Please draw the sheet for a servo motor's stator: twelve teeth, one coil on each, facing a ten-pole rotor. The rotor is 44.45 mm across and turns at up to 5,000 rpm, which means 417 Hz in the steel. The stack is 59.5 mm long, and each tooth carries about 0.5 mWb.

From the shaft axis: the housing bore is 75.00 mm and is warmed to take the stack, which must still grip at 100 °C. A 3 mm dowel points inwards 9.5 mm beside the top centre line, and ends 34 mm above the axis. The end insulators have four 1.8 mm pegs at 34.2 mm radius, at 45°. The winding needle needs a 1.8 mm lane into each slot.

Sheets must reach the line as a solid pack, since nobody can stack them by hand. One special sheet ends each pack; this one makes up the other 169, or 3.38 million a year.

At 417 Hz thin sheet keeps the iron loss down, so I take 0.35 mm M270-35A and stamp it whole.

The teeth are 5.5 mm wide with parallel sides. Their flux density is 0.5 mWb / (5.5 x 59.5 mm²) = 1.5 T, or about 1.6 T allowing for the coating between sheets. Behind the slots the ring is at least 4.1 mm deep and carries half a tooth's flux, so it isn't the limit.

The bore is 46 mm, which leaves 0.78 mm to the rotor. Slot mouths are 2.2 mm wide, enough for the needle's lane. The outside is 75.09 mm, so 0.09 mm of grip is there cold and about 0.02 mm remains at 100 °C.

Four half-sheared pegs, 2 mm across and 0.2 mm high, press into the next sheet and lock the pack in the die. They sit behind teeth, as do the four 2 mm peg holes and the 3.2 mm dowel notch, away from the thinnest part of the ring.

The part in FreeCAD (millimetres):

```python
"""Stator lamination."""

import math
import FreeCAD as App
import Part
from FreeCAD import Vector

FRAME = 80
HALF = FRAME / 2
STATOR_D = 75
SLOTS, STATOR_BORE, SHRINK = 12, 46, 0.09       # the housing grows 0.07 more than the stack at 100 C
STATOR_SHEET = 0.35
TOOTH_W, SHOE_X, YOKE_X, SLOT_MOUTH, SLOT_R = 5.5, 24.4, 32.3, 2.2, 0.3     # 1.6 T in the teeth
PIN_D = 3
PIN_L = 6
PIN_X = 9.5
NOTCH_W, NOTCH_Y = PIN_D + 0.2, HALF - PIN_L - 0.3
PEG_R, PEG_HOLE = 34.2, 2
STATOR_LOCK_R, STATOR_LOCK_D, LOCK_H, LOCK_GRIP = 34.9, 2, 0.2, 0.02    # half-sheared pegs lock the sheets into a pack in the die


def polar(r, angle):
    return r * math.cos(math.radians(angle)), r * math.sin(math.radians(angle))


def turned(point, angle):
    c, s = polar(1, angle)
    return point[0] * c - point[1] * s, point[0] * s + point[1] * c


def lean(length, angle):
    return length * math.tan(math.radians(angle))


PEGS = [polar(PEG_R, 45 + 90 * k) for k in range(4)]
TEETH = [(k + 0.5) * 360 / SLOTS for k in range(SLOTS)]
STATOR_LOCKS = [polar(STATOR_LOCK_R, a) for a in TEETH[::3]]


def slot_corners():
    """One side of the slot that lies along x, from its mouth to the middle of its floor."""
    half = 180 / SLOTS
    side = -TOOTH_W / 2
    lip = SLOT_MOUTH / 2 / math.cos(math.radians(half)) - lean(SHOE_X, half)
    return [turned(p, half) for p in ((SHOE_X, lip), (SHOE_X, side), (YOKE_X, side), (YOKE_X, -lean(YOKE_X, half)))]


def slot_outline():
    side = [(STATOR_BORE / 2 - 1.5, SLOT_MOUTH / 2), *slot_corners()]
    return [(x, -y) for x, y in side[:-1]] + side[::-1]


def stator_blank(thickness):
    points = [Vector(x, y, 0) for x, y in slot_outline()]
    slot = Part.Face(Part.makePolygon(points + points[:1])).extrude(Vector(0, 0, thickness))
    corners = [e for e in slot.Edges
               if e.BoundBox.ZLength > thickness / 2 and abs(e.CenterOfMass.y) > SLOT_MOUTH]
    slot = slot.makeFillet(SLOT_R, corners)

    cuts = [Part.makeCylinder(STATOR_BORE / 2, thickness)]
    cuts += [slot.rotated(Vector(0, 0, 0), Vector(0, 0, 1), k * 360 / SLOTS) for k in range(SLOTS)]
    cuts += [Part.makeCylinder(PEG_HOLE / 2, thickness, Vector(x, y, 0)) for x, y in PEGS]
    cuts.append(Part.makeBox(NOTCH_W, PIN_L, thickness, Vector(PIN_X - NOTCH_W / 2, NOTCH_Y, 0)))

    blank = Part.makeCylinder((STATOR_D + SHRINK) / 2, thickness)
    for tool in cuts:
        blank = blank.cut(tool)
    return blank


thickness = STATOR_SHEET
places = STATOR_LOCKS
d = STATOR_LOCK_D

sheet = stator_blank(thickness)
for x, y in places:
    sheet = sheet.cut(Part.makeCylinder(d / 2, LOCK_H, Vector(x, y, 0)))
    sheet = sheet.fuse(Part.makeCylinder((d + LOCK_GRIP) / 2, LOCK_H, Vector(x, y, thickness)))

result = sheet.removeSplitter()
Part.show(result)
```
